Behind a small servo motor's housing sits a shield that carries the sliding rear bearing, the encoder and the encoder's cover. Datum: the face on the housing; lengths run backward; x right, y up, seen from behind.

- Housing: bore 67 H7 with a 1.5 mm cord O-ring; section 79 across, flats 45 wide, barrel 74; M3 threads at (−19, 35) and quarter turns, screw heads 3.4 high with washers; 2 mm dowel standing 3.2 out at (−13.5, −35.5).
- Bearing 28 x 8, front at −6; a wave washer 3 mm high behind it. Shaft 12 mm up to 2.5, then 8 mm.
- Encoder feet on the back face at 7.5, M3 at (0, ±27).
- Cover: bore 66; stops landing at 10.5; flat gasket on the back face; M3 at (19, 35) and quarter turns.
- Earth wire with 7 mm lug passes at radius 24.5, 134°; M3 for the lug at radius 26.5, 172°.
- 87 N across, 105 N along.
- 20,000 a year.

So many seats and bosses on one plate call for a casting. A380 is die-cast and then turned from both sides, with 0.5 mm of stock on the seats.

The bearing bore runs from −6 to 5: 8 mm for the bearing and 3 mm for the washer. Behind it a 2.5 mm shoulder with a 16 mm hole takes the washer's push.

At the frame screws the shield is only 2.5 mm thick. Their heads end at 5.9, below the back face, so the cover can pass over them. The cover's own screws get threads through the full 7.5 mm.

A ring 65.6 mm outside and 3 mm high centres the cover and takes its stops. The web is 4 mm thick, with full-depth bosses under the encoder and earth screws. The dowel's hole is blind and 2.2 mm wide, so the shield goes on one way only. An 8 mm hole passes the earth lug.

The part in CadQuery (millimetres):

```python
"""Rear shield."""

from math import cos, radians, sin, sqrt, tan
import cadquery as cq

BODY_HALF, LOBE_HALF, BARREL_R = 39.5, 22.5, 37  # the cross-shaped section of the body
LOBE_R, ROOT_R = 2.5, 3
HOUSING_AT, HOUSING_L = 10, 67
SHIELD_AT, SHIELD_T, SHIELD_EAR_T = HOUSING_AT + HOUSING_L, 7.5, 2.5
SCREW_NEAR, SCREW_FAR = 19, 35  # frame and cover screws stand in two opposed pinwheels
NOTCH_R = 3.8
STOCK = 0.5  # on die-cast faces that are machined
DRAFT = 1.5
CORE_DRAFT = 3
LEAD_IN, CAST_R = 0.5, 1.5
M3_CLEAR = 3.4
DOWEL_XY = (-13.5, -35.5)
DOWEL_CLEAR, DOWEL_CLEAR_DEPTH = 2.2, 4  # it lets the shield go on one way of four; blind, so that it does not pass the gasket
REAR_BEARING, REAR_BEARING_AT = (12, 28, 8), 71  # 6001
REAR_REGISTER_D = 67
SPIGOT_L, SPIGOT_PLAY, SPIGOT_WALL = 6, 0.02, 3.2  # the middle of g6
ORING_GROOVE_W = 2
ORING_GROOVE_DEPTH = 1.15
ORING_LAND = 1
BOSS_D = 7.5
WAVE_FITTED = 3
WAVE_SEAT_AT = REAR_BEARING_AT + REAR_BEARING[2] + WAVE_FITTED
SHIELD_WEB_T, SHIELD_HUB_D, SHIELD_HOLE = 4, 34, 16
REGISTER_D = 65.6
REGISTER_BORE = 62
REGISTER_H = 3
EARTH_R = 26.5
EARTH_ANGLE = 172
EARTH_WAY_D, EARTH_WAY_R, EARTH_WAY_ANGLE = 8, 24.5, 134  # the earth core passes the shield here, with its lug on
WING_SCREW_R = 27


def polar(r, angle):
    return r * cos(radians(angle)), r * sin(radians(angle))


def pinwheel(x, y):
    return [(x, y), (-y, x), (-x, -y), (y, -x)]


FRAME_SCREWS = pinwheel(-SCREW_NEAR, SCREW_FAR)
COVER_SCREWS = pinwheel(SCREW_NEAR, SCREW_FAR)
WING_SCREWS = [(0, WING_SCREW_R), (0, -WING_SCREW_R)]
EARTH_XY, EARTH_WAY_XY = polar(EARTH_R, EARTH_ANGLE), polar(EARTH_WAY_R, EARTH_WAY_ANGLE)


def revolved(points):
    """A closed (radius, z) outline, revolved about Z."""
    return cq.Workplane("XZ").polyline(points).close().revolve(360, (0, 0), (0, 1))


def cross_outline(inset=0.0, notched=False):
    """The body's section. notched takes off the frame screws' lobes."""
    half, lobe, barrel = BODY_HALF - inset, LOBE_HALF - inset, BARREL_R - inset
    lobe_r, root_r = LOBE_R - inset, ROOT_R + inset
    notch_side, notch_floor = SCREW_NEAR - NOTCH_R, SCREW_FAR - NOTCH_R
    # where the root fillets meet the lobe's side and the barrel
    root = sqrt((barrel + root_r) ** 2 - (lobe + root_r) ** 2)
    to_barrel = barrel / (barrel + root_r)
    root_x, root_y = (lobe + root_r) * to_barrel, root * to_barrel

    # one lobe, anticlockwise: lines and tangent arcs by turns
    path = [(lobe, half - lobe_r), (lobe - lobe_r, half)]
    if notched:  # room for the washers, cut into the barrel
        cast_x, cast_y = -sqrt((barrel - CAST_R) ** 2 - (notch_floor - CAST_R) ** 2), notch_floor - CAST_R
        out = barrel / (barrel - CAST_R)
        path += [(2 - notch_side, half), (-notch_side, half - 2),
                 (-notch_side, notch_floor + NOTCH_R), (-notch_side - NOTCH_R, notch_floor),
                 (cast_x, notch_floor), (cast_x * out, cast_y * out)]
    else:
        path += [(lobe_r - lobe, half), (-lobe, half - lobe_r), (-lobe, root), (-root_x, root_y)]

    outline = cq.Workplane("XY").moveTo(lobe, root)
    for turn in range(4):
        for line_end, arc_end in zip(path[::2], path[1::2]):
            outline = outline.lineTo(*pinwheel(*line_end)[turn])
            outline = outline.tangentArcPoint(pinwheel(*arc_end)[turn], relative=False)
        # along the barrel, and into the next lobe
        outline = outline.tangentArcPoint(pinwheel(-root_y, root_x)[turn], relative=False)
        outline = outline.tangentArcPoint(pinwheel(-root, lobe)[turn], relative=False)
    return outline.close()


def drafted_cross(height, inset):
    """The body, as cast, from z = 0 up; inset is that at z = 0."""
    return cross_outline(inset).extrude(height, taper=DRAFT)


def notched_cross(height, inset):
    """The same without the frame screws' lobes."""
    half, barrel, notch_side = BODY_HALF - inset, BARREL_R - inset, SCREW_NEAR - NOTCH_R
    slope = tan(radians(DRAFT))
    body = cross_outline(inset, notched=True).extrude(height, taper=DRAFT)
    # beside the notch the barrel runs on, round, to the lobe's flat side
    barrel_cone = revolved([(0, -1), (barrel + slope, -1), (barrel - (height + 1) * slope, height + 1), (0, height + 1)])
    corner = cq.Workplane("XY").box(6, 8, height + 2, centered=False).translate((-18, 33, -1)).cut(barrel_cone)
    side = (
        cq.Workplane("XY")
        .moveTo(0, 25)
        .lineTo(0, half)
        .lineTo(2 - notch_side, half)
        .tangentArcPoint((-notch_side, half - 2), relative=False)
        .lineTo(-notch_side, 25)
        .close()
        .extrude(height, taper=DRAFT)
    )
    for angle in (0, 90, 180, 270):
        body = body.cut(corner.rotate((0, 0, 0), (0, 0, 1), angle))
        body = body.union(side.rotate((0, 0, 0), (0, 0, 1), angle))
    return body


def spigot_profile(register_d, face, way):
    """A spigot with its O-ring groove, from the seating face at z = face out to its end."""
    r = (register_d - SPIGOT_PLAY) / 2
    root = register_d / 2 - ORING_GROOVE_DEPTH
    rows = [(r, 0), (r, ORING_LAND), (root, ORING_LAND), (root, ORING_LAND + ORING_GROOVE_W), (r, ORING_LAND + ORING_GROOVE_W),
            (r, SPIGOT_L - LEAD_IN), (r - LEAD_IN, SPIGOT_L)]
    return [(x, face + way * z) for x, z in rows]


SHIELD_HUB_END, SHIELD_WEB, WAVE_SEAT = REAR_BEARING_AT - SHIELD_AT, SHIELD_T - SHIELD_WEB_T, WAVE_SEAT_AT - SHIELD_AT
SHIELD_SPIGOT = spigot_profile(REAR_REGISTER_D, 0, -1)
SHIELD_BORE = [(REAR_BEARING[1] / 2 + LEAD_IN, SHIELD_HUB_END), (REAR_BEARING[1] / 2, SHIELD_HUB_END + LEAD_IN),
               (REAR_BEARING[1] / 2, WAVE_SEAT), (SHIELD_HOLE / 2, WAVE_SEAT)]
SHIELD_REGISTER = [(REGISTER_D / 2, SHIELD_T), (REGISTER_D / 2, SHIELD_T + REGISTER_H - LEAD_IN), (REGISTER_D / 2 - LEAD_IN, SHIELD_T + REGISTER_H),
                   (REGISTER_BORE / 2, SHIELD_T + REGISTER_H), (REGISTER_BORE / 2, SHIELD_T)]


def lead_room():
    """The room for the leads, round the bearing hub and three bosses."""
    spigot_end = -SPIGOT_L - STOCK
    wall_r, hub_r = REAR_REGISTER_D / 2 - SPIGOT_WALL, (SHIELD_HUB_D + 1) / 2
    lean = (SHIELD_WEB - spigot_end) * tan(radians(CORE_DRAFT))
    room = revolved([(hub_r - lean, spigot_end), (wall_r, spigot_end), (wall_r - lean, SHIELD_WEB), (hub_r, SHIELD_WEB)])
    room = room.faces(">Z").edges().fillet(1)
    boss_r = (BOSS_D + 1) / 2
    boss_end_r = boss_r - SHIELD_WEB * tan(radians(CORE_DRAFT + 2))
    boss = revolved([(0, 0), (boss_end_r, 0), (boss_r, SHIELD_WEB), (0, SHIELD_WEB)])
    for x, y in [*WING_SCREWS, EARTH_XY]:
        room = room.cut(boss.translate((x, y, 0)))
    return room


dowel_hole = revolved([(0, 0), (DOWEL_CLEAR / 2, 0), (DOWEL_CLEAR / 2, DOWEL_CLEAR_DEPTH),
                       (0, DOWEL_CLEAR_DEPTH + DOWEL_CLEAR / 2 / tan(radians(59)))])

shield = (
    drafted_cross(SHIELD_EAR_T, -STOCK * tan(radians(DRAFT)))
    .union(notched_cross(SHIELD_T, SHIELD_EAR_T * tan(radians(DRAFT))))
    # turned: spigot, bearing bore, encoder seat and the cover's register
    .union(revolved([(0, 0), *SHIELD_SPIGOT, (0, -SPIGOT_L)]))
    .union(revolved(SHIELD_REGISTER))
    .cut(lead_room())
    .cut(revolved([(0, SHIELD_HUB_END), *SHIELD_BORE, (SHIELD_HOLE / 2, SHIELD_T), (0, SHIELD_T)]))
    .cut(dowel_hole.translate((*DOWEL_XY, 0)))
)

top = cq.Workplane("XY", origin=(0, 0, SHIELD_T))
shield = shield.copyWorkplane(top).pushPoints(FRAME_SCREWS).hole(M3_CLEAR)
shield = shield.copyWorkplane(top).pushPoints([*COVER_SCREWS, *WING_SCREWS, EARTH_XY]).hole(3)
shield = shield.copyWorkplane(top).pushPoints([EARTH_WAY_XY]).cskHole(EARTH_WAY_D, EARTH_WAY_D + 2 * LEAD_IN, 90)

result = shield
```
